A round lidar cover rises through a hole in a robot's glass top, and the gap between them shows the cut edge of the glass. This part closes that gap.

Measure from the cover's axis and from the top of the ABS deck under the glass, z up. The cover is 36.5 mm in radius here. The deck's hole has a radius of 36.8 mm. The glass lies from z 0.5 to 3.5, and its hole has a radius of 40.4 mm.

The lidar looks out from z 6.5 upward, so stay below z 6. The cover must still come out downward without disturbing this part. It sees only wiping with a damp cloth. We build 100,000 robots a year, with one each.

A plain ring fills the gap. Its outer radius of 40 mm leaves 0.4 mm to the glass, so it never loads the edge of the hole. Its inner radius of 36.7 mm leaves about 0.2 mm to the cover, which stays free to drop out.

The ring stands on the deck and is glued there, on a land about 3 mm wide. It is moulded in ABS like the deck, so both grow alike with heat and the glue is not strained.

It ends at z 3.6, 0.1 mm above the glass, with a 0.4 mm bevel on the outer edge that a cloth slides over. The top falls away towards the cover, by 1.1 mm at the inner edge. The shape has no undercut, so the mould simply opens and shuts.

The part in build123d (millimetres):

```python
"""Turret trim. The z axis is the cover's axis; z counts from the floor under the robot, so the deck's top lies at 73.5."""

from functools import cache
from build123d import *

DECK_TOP = 73.5
GLASS_TOP = 77
CAP_R = 36.6
TRIM_R = 40
ADD = Mode.ADD


def poly(*points, radius=0):
    if sum(a[0] * b[1] - b[0] * a[1] for a, b in zip(points, points[1:] + points[:1])) < 0:
        points = points[::-1]
    with BuildSketch(mode=Mode.PRIVATE) as sketch:
        Polygon(*points, align=None)
        if radius:
            fillet(sketch.vertices(), radius)
    return sketch.sketch


def ring(*profile, at=(0, 0), middle=90, arc=360):
    """A profile of (radius, z) revolved about an upright axis, over an arc about its middle direction."""
    face = Pos(*at) * Rot(0, 0, middle - arc / 2) * (Plane.XZ * poly(*profile))
    return revolve(face, Axis((*at, 0), (0, 0, 1)), arc, mode=Mode.PRIVATE)


def lathe(*profile, mode=ADD, **where):
    add(ring(*profile, **where), mode=mode)


@cache
def make_turret_trim():
    with BuildPart() as part:
        lathe((CAP_R + 0.1, DECK_TOP), (TRIM_R, DECK_TOP), (TRIM_R, GLASS_TOP - 0.3), (TRIM_R - 0.4, GLASS_TOP + 0.1), (TRIM_R - 1.2, GLASS_TOP + 0.1), (CAP_R + 0.1, GLASS_TOP - 1))
    return part.part


result = make_turret_trim()
```
